Two of these hold the camera of a quadcopter, one on each side.

- Camera: 9 g, 19 mm wide, with two M2 threads a side, 6 mm apart. The lower one is the pivot, 12 mm above the deck. The lens reaches 19 mm forward of it.
- The owner sets the angle from level to at least 40 degrees up, and it must stay there.
- Deck: 3 mm thick, with a slot 10.1 x 2.7 mm centred 7 mm behind the pivot.
- Roof plate: 33 mm above the deck on standoffs. It covers everything from the pivot backwards and is screwed down last.
- No room for brackets or extra screws at deck or roof.
- Knocks from the front and side; 24,000 a year.

With no screws allowed at deck or roof, I let the roof do the clamping. The plate is 33.1 mm high, 0.1 mm more than the standoffs, so closing the roof pinches it. A tab 10 mm long drops 3 mm into the deck's slot and stops it from sliding. Small round reliefs beside the tab let the shoulders sit flat on the deck.

The pivot is a 2.2 mm hole. The second screw runs in an arc slot of 6 mm radius and 2.3 mm width, which starts straight above the pivot and sweeps back 45 degrees. Tightening both screws holds the angle.

I rout it from 2.5 mm carbon-epoxy sheet, which enters the 2.7 mm slot with 0.2 mm of play. The lower part reaches 21.2 mm forward, beside the lens when it looks level, so side knocks then meet the plate first. The upper part leans back to meet the roof, with a window in it.

Knocks from the front set that reach. If the plate ended almost 18 mm from the pivot, the lens would meet them first: it would stand 1.3 mm ahead of the plate when level, and 2.5 mm at 20 degrees up, where the lower rim of the 14 mm lens reaches 20.3 mm, its furthest. With the front edge at 21.2 mm, a flat obstacle meets the two plates instead, with 0.9 mm to spare at that angle. The price is that the edges stand 2.2 mm ahead of a level lens, 9.5 mm to each side of its axis, where a very wide lens may see them.

The part in CadQuery (millimetres):

```python
"""Camera plate. x runs forward from the camera's pivot, y up from the deck."""

import math

import cadquery as cq

M2_CLEAR = 2.2
MIDDLE_T = 3
CHEEK_T = 2.5
STANDOFF_L = 33
PINCH = 0.1  # the camera plates are taller than the standoffs by this, so the top plate clamps them
CAMERA_H = 12
TILT_R, TILT_SLOT_W, TILT_ARC = 6, 2.3, 45  # the second screw of each side runs in an arc slot, from level upward
CHEEK_LOW, CHEEK_HIGH = -PINCH / 2, STANDOFF_L + PINCH / 2
# The rounded front corner reaches 21.2, ahead of the lens at every tilt
CHEEK = [(-19, CHEEK_LOW, 1), (14, CHEEK_LOW, 1), (23, 8, 6), (16, 19, 6), (0, 23, 6), (-5, CHEEK_HIGH, 1), (-19, CHEEK_HIGH, 1), (-14, 16, 12)]
CHEEK_WINDOW = [(-11.5, 22, 1.5), (-4, 22, 1.5), (-7.5, 29.5, 1.5), (-14, 29.5, 1.5)]
TAB_Y = -7
TAB_L = 10
RELIEF_D = 2.4


def outline(corners):
    """A closed wire through corners (x, y, radius)."""
    points = [cq.Vector(x, y) for x, y, _ in corners]
    sketch = cq.Workplane("XY")
    for i, (_, _, radius) in enumerate(corners):
        corner = points[i]
        back = (points[i - 1] - corner).normalized()
        ahead = (points[(i + 1) % len(points)] - corner).normalized()
        half = back.getAngle(ahead) / 2
        setback = radius / math.tan(half)
        start = corner + back * setback
        middle = corner + (back + ahead).normalized() * (radius / math.sin(half) - radius)
        end = corner + ahead * setback
        sketch = sketch.lineTo(start.x, start.y) if i else sketch.moveTo(start.x, start.y)
        sketch = sketch.threePointArc((middle.x, middle.y), (end.x, end.y))
    return sketch.close()


def swing(radius, angle):
    """The point at this radius and angle about the camera's pivot."""
    a = math.radians(angle)
    return (radius * math.cos(a), CAMERA_H + radius * math.sin(a))


inner, outer = TILT_R - TILT_SLOT_W / 2, TILT_R + TILT_SLOT_W / 2
tilt_slot = (
    cq.Workplane("XY")
    .moveTo(*swing(outer, 90))
    .threePointArc(swing(outer, 90 + TILT_ARC / 2), swing(outer, 90 + TILT_ARC))
    .tangentArcPoint(swing(inner, 90 + TILT_ARC), relative=False)
    .threePointArc(swing(inner, 90 + TILT_ARC / 2), swing(inner, 90))
    .tangentArcPoint(swing(outer, 90), relative=False)
    .close()
    .extrude(CHEEK_T)
)
reliefs = (
    cq.Workplane("XY")
    .pushPoints([(TAB_Y + side * (TAB_L + RELIEF_D) / 2, CHEEK_LOW) for side in (-1, 1)])
    .circle(RELIEF_D / 2)
    .extrude(CHEEK_T)
)
tab = (
    cq.Workplane("XY")
    .box(TAB_L, CHEEK_LOW + MIDDLE_T, CHEEK_T, centered=(True, False, False))
    .translate((TAB_Y, -MIDDLE_T, 0))
)
pivot_hole = cq.Workplane("XY").moveTo(0, CAMERA_H).circle(M2_CLEAR / 2).extrude(CHEEK_T)

plate = (
    outline(CHEEK)
    .extrude(CHEEK_T)
    .cut(reliefs)  # lets the shoulders seat beside the tab
    .union(tab)
    .cut(outline(CHEEK_WINDOW).extrude(CHEEK_T))
    .cut(tilt_slot)
    .cut(pivot_hole)
)

result = plate
```
